This is the upper half of a folding drone arm, 800,000 a year, which holds a warm-running 6 × 15 mm motor 17.5 mm from an upright hinge axis. With x from that axis and z from the floor, a lower half closes it at z 18.6 with a 1.82 mm peg at (6.8, -1.1) and a latch loop on the outer side, 4.6 mm from the motor's axis, whose 4 mm window ends at z 20.0; the motor's front face is at z 26.6, a propeller turns from z 28.4 up, and two 0.5 mm leads run back into the hinge. The hinge offers a 7.4 mm journal under a face at z 24.0, an 11 mm socket round the outside, and a sprung nose at 315° that must hold the arm at 0° and 108°, and a 1 m fall sends 45 N up the motor's axis.

The arm is a ring, a hollow beam and a motor sleeve in one polycarbonate moulding that opens along z.

The ring is 10.6 mm outside. A flange at its top, 1.3 mm thick with a 7.6 mm bore, runs on the journal. It has two notches, at 315° and 207°, 108° apart, for the sprung nose. Where the nose never sweeps, the ring's wall stays thicker.

The beam is 7 mm wide, and its wall grows from 1 mm at the motor to 1.4 mm at the ring, where the fall's bending is greatest. Just outside the peg's boss, at x 8.6, the fall bends the arm with 45 × 8.9 = 400 N mm, and on this half's section modulus of about 8 mm³ that is 50 MPa if the lower half takes none of it. ABS yields at about 42 MPa, 8 too few, so I chose polycarbonate, which yields at about 62 MPa and leaves 12 to spare. It makes the arm 0.08 g heavier, at 0.61 g. Oil and solvents crack polycarbonate under strain, so the arm and the motor's can are fitted clean and dry.

The motor goes in from below until it meets a 1.1 mm lip. The sleeve is 6.1 mm, and four ribs at 5.92 mm grip the can. Four windows cool it, and flutes in the bore let the core open them without slides.

A 0.3 mm barb with a ramp below catches the loop.

The part in CadQuery (millimetres):

```python
"""Arm, in polycarbonate: ABS would yield at the beam's root in a fall."""

import math
import cadquery as cq

WALL = 0.9
PLATE = 1  # the arm's walls
DRAFT = 1
FINE_DRAFT = 0.7  # the sleeve's flutes, and the wire duct's end at the sleeve
PLAY = 0.1  # a side, on running and locating faces
LEAD_IN = 0.3
EDGE = 0.25  # broken edge at the sleeve's top
ARM_L = 17.5  # from a hinge to its rotor
FOLD = 108
CAP_Z = 24
RING_R = 5.3
RING_BORE_R, FLANGE_BORE_R, FLANGE_T = 4.3, 3.8, 1.3
TONGUE_AT = 315
TONGUE_R = 3.85
TONGUE_T = 1.1
NOSE_R = 4.45
NOSE_W = 2.8
NOSE_TIP = 0.3
NOSE_FLANK = 45
NOSE_PRELOAD = 0.2  # it is drawn unbent, and the notches hold it back by so much
WIRE_WAY = 1.6
RING_TOP = CAP_Z - PLAY
ARM_SEAM = 18.6
BEAM_HALF, BEAM_TOP = 3.5, 22.9
BEAM_SHOULDER, BEAM_CROWN = 20.2, 1.4  # where the flank turns into the roof; half the flat on top
POD_R, POD_TOP_R, POD_TOP = 4.5, 4.15, 27.7
LIP_R, LIP_T, BLEND, ROOT_BLEND = 2.05, 1.1, 0.8, 0.55
ROOT_WALL = 1.4  # the beam's wall thickens toward the ring
THICK_FROM, THICK_TO = 2, 150  # and so does the ring's between these angles
LANE_Y, LANE_W, LANE_H = 1.4, 1.3, 1.2  # the leads' way through the ring's wall
WINDOW_W, WINDOW_SILL, WINDOW_Z, WINDOW_R, WINDOW_FLARE = 3.7, 1.4, 23.1, 3.3, 22
FLUTE_W = 2.8  # flutes in the sleeve's bore, for the steel that opens the windows
LOOP_GAP_TOP = 20
BARB_W, BARB, BARB_TOP = 3.4, 0.3, LOOP_GAP_TOP - PLAY
DOWEL_AT = (6.8, -1.1)
DOWEL_R = 0.9
DOWEL_H = 1.8
SLEEVE_R, CRUSH, CRUSH_R, CRUSH_Z = 3.05, 0.04, 0.4, 23.5  # the motor's bore, and four ribs that hold the can snugly
MOTOR_D = 6
MOTOR_Z = POD_TOP - LIP_T


def slope(height, draft=DRAFT):
    return abs(height) * math.tan(math.radians(draft))


def polar(r, angle):
    return r * math.cos(math.radians(angle)), r * math.sin(math.radians(angle))


def post(r, z0, z1, draft=DRAFT, at=(0, 0)):
    """A round post or hole: radius r at z0, narrowing by the draft toward z1."""
    (low, r_low), (high, r_high) = sorted([(z0, r), (z1, r - slope(z1 - z0, draft))])
    foot = cq.Vector(at[0], at[1], low)
    if draft:
        solid = cq.Solid.makeCone(r_low, r_high, high - low, foot)
    else:
        solid = cq.Solid.makeCylinder(r, high - low, foot)
    return cq.Workplane(obj=solid)


def block(length, width, z0, z1, draft=DRAFT, at=(0, 0)):
    """A rib or pocket: length x width at z0, narrowing by the draft toward z1."""
    less = 2 * slope(z1 - z0, draft)
    return (
        cq.Workplane("XY", origin=(at[0], at[1], z0))
        .rect(length, width)
        .workplane(offset=z1 - z0)
        .rect(length - less, width - less)
        .loft(ruled=True)
    )


def mirrored(side):
    """The closed outline that has these points on its right side."""
    return [*side, *[(-y, z) for y, z in reversed(side)], side[0]]


def beam_section(less=0.0):
    """The beam's section above the arm's seam; with less, the wire duct inside it."""
    half = BEAM_HALF - less
    side = [(half, ARM_SEAM), (half - 0.1, BEAM_SHOULDER - 0.4 * less), (BEAM_CROWN - 0.4 * less, BEAM_TOP - less)]
    return cq.Sketch().polygon(mirrored(side)).vertices("not <Y").fillet(2.2 - less)


def pod_window():
    """A window in the sleeve, open at the top and flaring outward, that cools the motor."""
    outlines = []
    for x in (WINDOW_R - 0.5, POD_R + 0.3):
        half = WINDOW_W / 2 - slope(POD_R - 0.3 - x, WINDOW_FLARE)
        side = [(half, WINDOW_Z), (half + slope(POD_TOP - WINDOW_Z), POD_TOP)]
        outline = cq.Sketch().polygon(mirrored(side)).vertices("<Y").fillet(half - WINDOW_SILL / 2)
        outlines.append(outline.moved(cq.Location((0, 0, x))))
    window = cq.Workplane("YZ").placeSketch(*outlines).loft(ruled=True)
    return window.cut(post(WINDOW_R + 0.04, WINDOW_Z, POD_TOP))


def pod_flute():
    flute = block(WINDOW_R, FLUTE_W + 0.15, ARM_SEAM, MOTOR_Z, FINE_DRAFT, at=(WINDOW_R, 0))
    return flute.intersect(post(WINDOW_R + 0.15, ARM_SEAM, MOTOR_Z, FINE_DRAFT))


def dowel_block(z0):
    """The block in the beam's root that carries the peg or its hole, from z0 to the seam; the leads pass beside it."""
    x, y = (c + DOWEL_R + WALL for c in DOWEL_AT)
    return (
        block(6, 6, z0, ARM_SEAM, at=(x - 3, y - 3))
        .edges(cq.selectors.NearestToPointSelector((x, y, (z0 + ARM_SEAM) / 2)))
        .fillet(DOWEL_R + 0.5)
    )


def at_pod_joint(e):
    box = e.BoundingBox()
    return ARM_L / 2 < box.xmin and box.xmax < ARM_L and ARM_SEAM + 0.1 < e.Center().z < BEAM_TOP + 0.1


def at_ring_joint(e):
    box = e.BoundingBox()
    return (0 < box.xmin and box.xmax < RING_R + 0.1
            and ARM_SEAM + 0.1 < e.Center().z < BEAM_TOP + 0.1 and e.geomType() != "LINE")


POD_AT = (ARM_L, 0)

arm = post(RING_R, ARM_SEAM, RING_TOP).edges(">Z").chamfer(0.4)
arm = arm.union(cq.Workplane("YZ").placeSketch(beam_section()).extrude(ARM_L))
pod_draft = math.degrees(math.atan2(POD_R - POD_TOP_R, POD_TOP - ARM_SEAM))
arm = arm.union(post(POD_R, ARM_SEAM, POD_TOP, pod_draft, at=POD_AT))
arm = arm.edges().filter(at_pod_joint).fillet(BLEND)
arm = arm.edges().filter(at_ring_joint).fillet(ROOT_BLEND)
arm = arm.edges(">Z").chamfer(EDGE)

# wire duct, closed by the ring's wall, with a boss for the lower half's peg
duct = (
    cq.Workplane("YZ", origin=(RING_BORE_R, 0, 0))
    .placeSketch(
        beam_section(ROOT_WALL),
        beam_section(PLATE).moved(cq.Location((0, 0, ARM_L - LIP_R - RING_BORE_R))),
    )
    .loft(ruled=True)
    .cut(post(POD_R - 0.1, POD_TOP, ARM_SEAM, FINE_DRAFT, at=POD_AT))
    .cut(post(RING_R + 0.2, RING_TOP, ARM_SEAM))
    .cut(dowel_block(BEAM_TOP))
)
arm = (
    arm.cut(duct)
    .cut(post(DOWEL_R, ARM_SEAM, ARM_SEAM + DOWEL_H + 0.5, 0, at=DOWEL_AT))
    .cut(block(5, LANE_W, ARM_SEAM, ARM_SEAM + LANE_H, at=(RING_R, LANE_Y)))
)

# Ring: bore, bearing flange, and the detent's notches for open and folded
thick = (  # the wall stays thick on the side that the tongue doesn't sweep
    cq.Workplane("XY", origin=(0, 0, ARM_SEAM))
    .polyline([(0, 0), *[polar(2 * RING_R, angle) for angle in (THICK_FROM, 90, THICK_TO)]])
    .close()
    .extrude(RING_TOP - ARM_SEAM, taper=-DRAFT)
)
arm = (
    arm.cut(post(RING_BORE_R + 0.07, ARM_SEAM, RING_TOP - FLANGE_T).cut(thick))
    .cut(post(FLANGE_BORE_R + slope(RING_TOP - FLANGE_T - ARM_SEAM), ARM_SEAM, RING_TOP - FLANGE_T))
    .cut(post(FLANGE_BORE_R, RING_TOP - FLANGE_T, RING_TOP, 0))
)
tip, rise = NOSE_R - NOSE_PRELOAD, slope((NOSE_W - NOSE_TIP) / 2, NOSE_FLANK)
side = [(TONGUE_R - TONGUE_T, NOSE_W / 2), (tip - rise, NOSE_W / 2), (tip, NOSE_TIP / 2)]
notch = (
    cq.Workplane("XY", origin=(0, 0, RING_TOP))
    .polyline([*[(x, -y) for x, y in side], *reversed(side)])
    .close()
    .extrude(-FLANGE_T)
)
for angle in (TONGUE_AT - FOLD, TONGUE_AT):
    arm = arm.cut(notch.rotate((0, 0, 0), (0, 0, 1), angle))

# Motor sleeve
arm = arm.cut(post(SLEEVE_R, ARM_SEAM, MOTOR_Z, 0, at=POD_AT))
arm = arm.cut(post(SLEEVE_R + LEAD_IN, ARM_SEAM, ARM_SEAM + LEAD_IN + 0.05, 45, at=POD_AT))
for angle in (0, 90, 180, 270):
    x, y = polar(MOTOR_D / 2 - CRUSH + CRUSH_R, angle)
    arm = arm.union(post(CRUSH_R, CRUSH_Z, MOTOR_Z, 0, at=(ARM_L + x, y)))
    arm = arm.union(post(CRUSH_R, CRUSH_Z, CRUSH_Z - 1, 11, at=(ARM_L + x, y)))
arm = arm.cut(post(LIP_R, MOTOR_Z, POD_TOP, 0, at=POD_AT))
for opening in (pod_window(), pod_flute()):
    for angle in (45, 135, 225, 315):
        arm = arm.cut(opening.rotate((0, 0, 0), (0, 0, 1), angle).translate((ARM_L, 0, 0)))
arm = arm.cut(block(2.4, 2 * WIRE_WAY, ARM_SEAM, ARM_SEAM + 1.8, at=(ARM_L - MOTOR_D / 2 - 0.5, 0)))

# Barb for the lower half's latch loop, with its ramp below
barb = (
    cq.Workplane("XZ")
    .polyline([(POD_R - 0.5, ARM_SEAM), (POD_R, ARM_SEAM), (POD_R + PLAY + BARB, BARB_TOP - 0.25),
               (POD_R + PLAY + BARB, BARB_TOP), (POD_R - 0.5, BARB_TOP)])
    .close()
    .revolve(360, (0, 0, 0), (0, 1, 0))
    .translate((ARM_L, 0, 0))
    .intersect(
        cq.Workplane("XY", origin=(ARM_L + POD_R, 0, ARM_SEAM)).box(3, BARB_W, 3, centered=(True, True, False))
    )
)
arm = arm.union(barb)

result = arm
```
